We need 6,000 spokes a year for an ornamental ship's wheel that hangs indoors. Each one joins hub to rim and ends in a handle. Measure everything from the wheel's centre, along the spoke's axis.

- Hub: a flat at 22 mm, with a socket 8 mm across and 12.5 mm deep. Neighbouring spokes are 60 degrees away. A cap overhangs to 39 mm, its underside 10.3 mm in front of the axis.
- Rim: a gap 20.2 mm wide between segments that run from 77 to 109.5 mm. Rings in front and behind leave 20 mm between them.
- A swinging bell's lip passes close by: from 46 to 54 mm, stay within 7.5 mm of the axis.
- Nothing beyond 170 mm.

A tug on the bell loads the spoke with 22 N across its axis, at 74 mm. People will also take hold of the handle.

The rim wants a square piece, and the hand a round one. I turn the spoke from 20 mm square rosewood with the grain along its axis, and leave the stock square at the hub and from about 74 to 111 mm. The square blocks give flat faces for glue in the rim and a broad shoulder against the hub.

The tenon is 7.9 mm across, which leaves a glue line in the 8 mm socket, and 12 mm long, so it stops short of the bottom. It is the weakest section: 22 × 52 / 48.4 = 24 MPa, well below what dense hardwood bears, even without the shoulder's help.

Between the blocks run beads and coves. The bead at 49.5 mm is the slim one, about 6.7 mm in radius, so that the bell's lip gets past. The handle narrows behind a bulb 17.8 mm across, and ends at 153.5 mm.

The model, in OpenSCAD:

```openscad
// Spoke.

$fn = 96;

GLUE = 0.1;
BLOCK = 20;
CORE_R = 22;  // centre to the six flats of the hub's core
SOCKET_D = 8;
TENON = 12;
TIP = 153.5;
BULB_R = 8.7;
COVE = 0.8;
CORNER = 15;  // the turned outline passes outside the square blocks
TENON_R = (SOCKET_D - GLUE) / 2;
SPOKE_TENON = [[CORE_R - TENON, TENON_R - 1], [CORE_R - TENON + 1, TENON_R], [CORE_R, TENON_R], [CORE_R, CORNER]];
SPOKE_BEADS = [[33, CORNER], [36.5, 11, 5], [38, 5.8, COVE], [42, 9.5, 3.7], [46, 5.5, COVE], [49.5, 7, 4.5], [56, 5, COVE],
               [58.5, 8, 2], [61, 5.3, COVE], [65, 9.3, 3.8], [69, 5.5, COVE], [70.5, 11, 5], [74, CORNER]];
SPOKE_HANDLE = [[111, CORNER], [114.5, 11, 5], [115.5, 6, COVE], [119.5, 9.7, 3.8], [123.5, 5.7, COVE], [125.5, 7.7, 1.6],
                [128, 5.5, 3], [133, 5, 12], [TIP, 12.8, BULB_R], [TIP, 0]];

function xy(corner) = [corner.x, corner.y];
function unit(v) = v / norm(v);

// The arc of radius r that rounds corner b between its neighbours a and c.
function arc(a, b, c, r) =
    let (
        u = unit(a - b),
        v = unit(c - b),
        half = acos(u * v) / 2,
        centre = b + unit(u + v) * r / sin(half),
        start = b + u * r / tan(half) - centre,
        from = atan2(start.y, start.x),
        sweep = sign(cross(b - a, c - b)) * (180 - 2 * half),
        steps = ceil($fn * abs(sweep) / 360)
    )
    [for (i = [0:steps]) centre + r * [cos(from + sweep * i / steps), sin(from + sweep * i / steps)]];

// The points of a flat shape through [x, y] or [x, y, rounding] corners.
function outline(corners) = [
    for (i = [0:len(corners) - 1])
        each len(corners[i]) == 3
            ? arc(xy(corners[i - 1]), xy(corners[i]), xy(corners[i + 1]), corners[i][2])
            : [corners[i]]
];

module spoke() {
    intersection() {
        // turned about the x axis
        rotate([0, 90, 0])
            rotate_extrude()
                polygon([for (p = outline([[CORE_R - TENON, 0], each SPOKE_TENON, each SPOKE_BEADS, each SPOKE_HANDLE]))
                    [p.y, p.x]]);
        cube([3 * TIP, BLOCK, BLOCK], center = true);
    }
}

spoke();
```
